Among the loose gears of a classroom kit is one compound gear, and this is its fine end. It fits for good into a steel gear with a plain 4.5 mm bore, 6.7 mm long, and stands on the end of that gear's hub, which is 8 mm across. Chamfers of 0.3 mm at the rim and at the bore leave this end flat from 5.1 to 7.4 mm across.

Its teeth are to be module 0.3, 17 of them, at 20 degrees, at least 4 mm wide. A 3 mm axle must pass through both gears. Pupils turn this train by hand: allow 0.1 N m. It isn't meant for a servo's full torque. Dry rooms, handled often. One goes in each kit, 3,000 a year.

With a 3 mm axle inside and module 0.3 teeth outside, the wall under the teeth decides the shape. Seventeen plain teeth would have a root circle of 4.35 mm. A profile shift of 0.25 lifts it to 4.5 mm and leaves 0.72 mm of steel round a bore of 3.05 mm.

That also brings the root about level with the spigot below, so the hob runs off the teeth without meeting a shoulder. The spigot is 4.53 mm, a press of 0.03 in the gear's bore, and 5 mm long. The tooth ends, 5.85 mm across, seat on the hub.

Through a bore of 3 mm the axle doesn't pass: it has no play, and the press squeezes the spigot's thin wall and closes the bore there by about 0.02 mm or more. So the bore is first drilled to 2.9 mm. Once the two gears are pressed together, it is reamed right through to 3.05 mm, the size drawn.

The teeth are 4.7 mm wide. By hand they see 0.1 N m / 2.55 mm = 39 N, about 80 MPa at the root. C45 carries this unhardened, so the part is turned, hobbed and oiled.

CAD program (CadQuery, mm):

```python
"""Stub pinion."""

import math
import cadquery as cq

BACKLASH = 0.02
PRESSURE_ANGLE = 20
PRESS = 0.03
GEAR_21 = (21, 5.9, 8, 0.8, 4.5)
STUB_PINION, STUB_BORE, STUB_SPIGOT = (0.3, 17, 0.25, 0, 4.7), 3.05, 5  # the bore is drilled to 2.9, and reamed to size once the pinion is pressed into its gear


def flank_point(module, teeth, shift, radius, way, k=0, play=0):
    """On the involute of tooth k, the first of which lies on +x."""
    pitch, angle = module * teeth / 2, math.radians(PRESSURE_ANGLE)
    thick, roll = module * (math.pi / 2 + 2 * shift * math.tan(angle)) - BACKLASH, math.acos(min(pitch * math.cos(angle) / radius, 1))
    turn = 2 * math.pi * k / teeth + way * (thick / 2 / pitch + math.tan(angle) - angle - math.tan(roll) + roll + play / radius)
    return radius * math.cos(turn), radius * math.sin(turn)


def tip_diameter(module, teeth, shift=0, cut=0):
    return module * (teeth + 2 + 2 * shift - 2 * cut)


def teeth_outline(module, teeth, shift=0, cut=0):
    """Involute spur teeth."""
    gear, pitch = (module, teeth, shift), module * teeth / 2
    base, tip, root = pitch * math.cos(math.radians(PRESSURE_ANGLE)), tip_diameter(*gear, cut) / 2, pitch - module * (1.25 - shift)
    foot = base if base > root + 0.1 * module else root
    middle = (foot + tip) / 2
    outline = cq.Workplane("XY").moveTo(*flank_point(*gear, root, -1))
    for k in range(teeth):
        if k > 0:
            outline = outline.lineTo(*flank_point(*gear, root, -1, k))
        if foot > root:
            outline = outline.lineTo(*flank_point(*gear, foot, -1, k))
        outline = (
            outline.threePointArc(flank_point(*gear, middle, -1, k), flank_point(*gear, tip, -1, k))
            .lineTo(*flank_point(*gear, tip, 1, k))
            .threePointArc(flank_point(*gear, middle, 1, k), flank_point(*gear, foot, 1, k))
        )
        if foot > root:
            outline = outline.lineTo(*flank_point(*gear, root, 1, k))
    return outline.close()


# pressed into its gear
spigot = (
    cq.Workplane("XY")
    .circle((GEAR_21[4] + PRESS) / 2)
    .extrude(-STUB_SPIGOT)
    .edges("<Z")
    .chamfer(0.1)
)

result = (
    spigot.union(teeth_outline(*STUB_PINION[:3]).extrude(STUB_PINION[4]))
    .faces(">Z")
    .workplane(origin=(0, 0, 0))
    .hole(STUB_BORE)
)
```
